A pupil fixes a small round motor to the side rail of a solar car with this part. The datum is the rail's inboard face and the motor's axis.

- Motor: can 24.4 x 12.8 mm, with a front boss 6.5 x 1.7 and a rear boss 1.2 high. Its front face must stand 14.3 mm from the rail.
- Its leads leave upward from a block at the rear face, 5.4 mm wide, 2 mm deep, reaching 13.5 mm from the axis.
- Rail: a wall 10 mm high, with holes at 5 mm pitch level with the axis, which lies midway between two of them.
- Screws, 2 x 6 with 3.8 mm heads, come through the rail and need 4 mm of thread.
- On the rail's outer side, 8.6 to 16.4 mm rearward of the axis is blocked.
- A pulley starts 16.8 mm from the rail; the floor is 22 mm below the axis.
- Belt pull 0.8 N, torque 1.56 mN m.
- No tool for the motor; 20,000 a year.

The rail can close one side, so the part is a cup with its mouth on the rail. The motor is shut in between the cup's floor and the rail, with 0.3 mm to spare, and needs no screws of its own.

It is moulded in PP, 28.5 mm across with a 1.8 mm wall. Three ribs first guide the can at 24.5 mm, then grip it at 24.2 over the last 3.8 mm. A flared notch at the mouth takes the lead block, so the motor goes in one way round and cannot turn.

Two ears carry the screws, 17.5 mm forward and 22.5 mm rearward of the axis. A hole 17.5 mm rearward would put a screw head into the blocked stretch. The ears' bosses are 4.3 mm high, for 4 mm of thread. The cup is 16.3 mm long and clears the pulley by 0.5.

The model, in build123d:

```python
"""Motor holder. Cup with two ears. Its mouth, z = 0, lies on the rail, which shuts the motor in; +y is up and +x to the front."""

import math
from build123d import *

PITCH = 5
WALL = 2
DRAFT = 0.5  # degrees, on the ribs where they guide the can
LEAD_IN = 0.3
ROOT_R = 0.5  # in the mouldings' inside corners
PILOT_D = 1.6  # the screws cut their own thread in it
STRIP_DRAFT = 2
HUB_DRAFT = 3
CUP_D, CUP_LEN, CUP_WALL, CUP_DRAFT, CUP_R = 28.5, 16.3, 1.8, 0.6, 0.5
CUP_DEPTH, CUP_HOLE_D = 14.3, 8  # the motor is shut in between this floor and the rail, with 0.3 to spare
RIBS, RIB_ARC, RIB_GRIP_D, RIB_GRIP_LEN = 3, 6, 24.2, 3.8  # 0.2 tight on the type 300 can, once its key is in the notch
RIB_GUIDE_D, RIB_LEN = 24.5, 12  # before that, they only guide it
NOTCH_W, NOTCH_DEPTH, NOTCH_FLARE = 6, 3.8, 0.6
EAR_SPAN, EAR_SHIFT = 8 * PITCH, PITCH / 2  # the rear ear reaches past the blocked stretch of the rail
EAR_W, EAR_BOSS_D, EAR_BOSS_H = 7, 4.2, 4.3
EAR_CORE_X, EAR_CORE_LEN, EAR_CORE_W, EAR_CORE_DEPTH = -17, 5.5, 1.6, 3  # the long ear is cored out from the rail's side
EARS = [EAR_SHIFT + way * EAR_SPAN / 2 for way in (-1, 1)]


def lean(height, degrees):
    """How far a drafted wall leans over its height."""
    return height * math.tan(math.radians(degrees))


def notch_section():
    """The holder's notch, flared at the mouth so that it leads the motor's key in."""
    side, end = NOTCH_W / 2, NOTCH_W / 2 - lean(NOTCH_DEPTH - NOTCH_FLARE, HUB_DRAFT)
    with BuildSketch(Plane.XZ) as section:
        Polygon((0, 0), (side + NOTCH_FLARE, 0), (side, NOTCH_FLARE), (end, NOTCH_DEPTH), (0, NOTCH_DEPTH), align=None)
        mirror(about=Plane.YZ)
    return section.sketch


bore_r = CUP_D / 2 - CUP_WALL
with BuildPart() as holder:
    # Ears, with bosses for two screws from the rail
    with BuildSketch():
        with Locations((-EAR_SHIFT, 0)):
            SlotCenterToCenter(EAR_SPAN, EAR_W)
    extrude(amount=WALL, taper=STRIP_DRAFT)
    with BuildSketch(Plane.XY.offset(WALL)):
        with Locations((-EAR_SHIFT, 0)):
            SlotCenterToCenter(EAR_SPAN, EAR_BOSS_D)
    extrude(amount=EAR_BOSS_H - WALL, taper=STRIP_DRAFT)
    fillet(holder.faces().filter_by(Plane.XY).sort_by(Axis.Z)[1].inner_wires()[0].edges(), ROOT_R)
    # The cup
    with BuildSketch():
        Circle(CUP_D / 2)
    extrude(amount=CUP_LEN, taper=CUP_DRAFT)
    outside = holder.faces().sort_by(SortBy.AREA)[-1]
    ear_roots = outside.edges().filter_by_position(Axis.Z, ROOT_R, EAR_BOSS_H + ROOT_R)
    fillet(ear_roots, ROOT_R)
    fillet(holder.edges().group_by(Axis.Z)[-1], CUP_R)
    with BuildSketch(Plane.XY.offset(EAR_BOSS_H)):
        with Locations([(-x, 0) for x in EARS]):
            Circle(PILOT_D / 2)
    extrude(amount=-EAR_BOSS_H, taper=-CUP_DRAFT, mode=Mode.SUBTRACT)
    with BuildSketch():
        with Locations((EAR_CORE_X, 0)):
            SlotOverall(EAR_CORE_LEN, EAR_CORE_W)
    extrude(amount=EAR_CORE_DEPTH, taper=STRIP_DRAFT, mode=Mode.SUBTRACT)
    # The motor's room, and the hole for its nose, each with a lead-in
    with BuildSketch(Plane.XZ) as room:
        Polygon((0, 0), (bore_r + LEAD_IN, 0), (bore_r, LEAD_IN), (bore_r - lean(CUP_DEPTH, CUP_DRAFT), CUP_DEPTH),
                (CUP_HOLE_D / 2 + LEAD_IN, CUP_DEPTH), (CUP_HOLE_D / 2, CUP_DEPTH + LEAD_IN), (CUP_HOLE_D / 2, CUP_LEN),
                (0, CUP_LEN), align=None)
        fillet(room.vertices().sort_by_distance((bore_r, CUP_DEPTH, 0))[0], ROOT_R)
    revolve(axis=Axis.Z, mode=Mode.SUBTRACT)
    # Ribs that guide the can and then grip it, with a ramp before each stretch
    with BuildSketch(*[Plane.XZ.rotated((0, 0, k * 360 / RIBS - 90 - RIB_ARC / 2)) for k in range(RIBS)]):
        Polygon((bore_r + LEAD_IN, LEAD_IN), (bore_r + LEAD_IN, CUP_DEPTH), (RIB_GRIP_D / 2, CUP_DEPTH),
                (RIB_GRIP_D / 2, CUP_DEPTH - RIB_GRIP_LEN), (RIB_GUIDE_D / 2, CUP_DEPTH - RIB_GRIP_LEN - 2 * LEAD_IN),
                (RIB_GUIDE_D / 2 + lean(RIB_LEN - RIB_GRIP_LEN, DRAFT), CUP_DEPTH - RIB_LEN), align=None)
    revolve(axis=Axis.Z, revolution_arc=RIB_ARC)
    # The notch takes the block in which the leads leave the motor, and so clocks it
    extrude(notch_section(), CUP_D, (0, 1, 0), mode=Mode.SUBTRACT)

result = holder.part
```
